The steel shell of a robot chassis is open between its wing and the rear wheel, on both sides; close it with a skirt. Coordinates in mm, right side, from the floor midway between the axles: the wing's underside falls outward at 15 degrees from y = 208, z = 422.5. The wheel-arch panel ends along a line from (314, 277, 404) to (260, 251, 305), and the tail panel meets the skirt's inside from (671, 227, 412) to (688, 198, 331). The unsteered tyre's inner side is at y = 298. Two spring units stand between x = 359 and 491; their upper seats reach y = 255 at z = 383. The yearly need is 300.

The arch panel, the wing and the tail panel can all be met by one plane that leans inward toward its foot by about 18 degrees. So the skirt is a flat strip, laser-cut from 1.5 mm DC01 and welded in. The left one is the same blank turned over.

Its lower edge forms an arch. If the strip ran further down between x = 366 and 500, it would lean into the spring seats, so there it stops at z = 393 to 396, about 10 mm above them. In front it reaches down along the arch panel to z = 305, and at the tail to z = 331. The tyre needs no cut-out of its own, as the skirt stays about 20 mm or more inboard of it.

A gap of about 0.34 mm is left along the arch panel for the weld. The rear edge runs 14 mm or more past the tail panel, which is welded to the skirt's inside.

The part in FreeCAD (millimetres):

```python
"""Rear skirt, drawn flat: z = 0 is the middle of its thickness, and the origin is its upper rear corner.
In place its inside lies on REAR_SIDE, with that corner at (690, 227, 417)."""

import math
import FreeCAD as App
import Part
from FreeCAD import Vector

TUBE = 25
TOP_Z = 410
DECK_Z = TOP_Z + TUBE / 2
NOTCH = 0.2  # sets the weld gap along the arch panel
SKIN = 1.5
DECK_Y = 208
WING_FALL = 15
TAIL_GAP = 4
BAND_Z = 331  # lower edge of the nose and tail
ARCH_REAR = (272, 282)
BLEND_R, BLEND_STEPS, BLEND_FOOT = 70, 3, (291, 305)  # the rear knee's blend is stepped on the brake
POD_TOP, POD_FOOT = (-174, 216, 383), (-127, 168, 368, 292)  # front x, rear x, y and, at the foot, z
WING_TIP = (706, 216)
REAR_CHEEK = (591, 212)
REAR_CHEEK_TOP = (690, 227)
REAR_SKIRT = [(560, 375), (540, 390), (500, 396), (366, 393), (297, 331)]
X, Y, Z = Vector(1, 0, 0), Vector(0, 1, 0), Vector(0, 0, 1)


def sin(degrees):
    return math.sin(math.radians(degrees))


def cos(degrees):
    return math.cos(math.radians(degrees))


def on(plane, x=None, y=None, z=None):
    """The point of a plane that has the two coordinates given."""
    origin, normal = plane
    free, known = [x, y, z].index(None), Vector(*[v or 0 for v in (x, y, z)])
    return known + (X, Y, Z)[free] * ((origin - known).dot(normal) / normal[free])


def through(a, b, c):
    """The plane through three points, facing outward."""
    normal = (b - a).cross(c - a)
    normal.normalize()
    return a, normal * math.copysign(1, normal.y)


# each plane is its origin and its normal
WING = (Vector(0, DECK_Y, DECK_Z), Vector(0, sin(WING_FALL), cos(WING_FALL)))
KNEE_REAR = on(WING, *ARCH_REAR)
POD_TOPS = [on(WING, x, POD_TOP[2]) for x in POD_TOP[:2]]
POD_FEET = [Vector(x, *POD_FOOT[2:]) for x in POD_FOOT[:2]]
REAR_SIDE = through(on(WING, *REAR_CHEEK_TOP), KNEE_REAR, Vector(*REAR_CHEEK, BAND_Z))
REAR_ARCH_PLANE = through(KNEE_REAR, POD_TOPS[1], POD_FEET[1])


def blend_lines():
    """The bend lines of the rear knee's blend, from the arch plate round to the skirt, each as its top and its foot."""
    first, last = REAR_ARCH_PLANE[1], REAR_SIDE[1]
    valley, angle = first.cross(last), math.degrees(first.getAngle(last))
    valley.normalize()
    centre = KNEE_REAR + (first + last) * (BLEND_R / (1 + first.dot(last)))
    lines = []
    for k in range(BLEND_STEPS + 1):
        share = k / BLEND_STEPS
        point = centre - App.Rotation(valley, share * angle).multVec(first) * BLEND_R
        ends = WING, (Z * (BLEND_FOOT[0] + share * (BLEND_FOOT[1] - BLEND_FOOT[0])), Z)
        lines.append([point + valley * ((origin - point).dot(normal) / valley.dot(normal)) for origin, normal in ends])
    return lines


def skirt(plane, corners):
    """A flat strip of the shell's side, in its own plane."""
    origin, normal = plane
    x_dir = X.cross(normal)
    x_dir.normalize()
    y_dir = normal.cross(x_dir)
    points = [Vector((p - origin).dot(x_dir), (p - origin).dot(y_dir), -SKIN / 2) for p in corners]
    return Part.Face(Part.makePolygon(points + points[:1])).extrude(Vector(0, 0, SKIN))


foot = [on(REAR_SIDE, x, None, z) for x, z in [(WING_TIP[0] - TAIL_GAP, BAND_Z), (REAR_CHEEK[0], BAND_Z), *REAR_SKIRT]]
seam = [point + REAR_SIDE[1].cross(Z) * (NOTCH * 2) for point in blend_lines()[-1][::-1]]

result = skirt(REAR_SIDE, [*foot, *seam, on(WING, *REAR_CHEEK_TOP)])
Part.show(result)
```
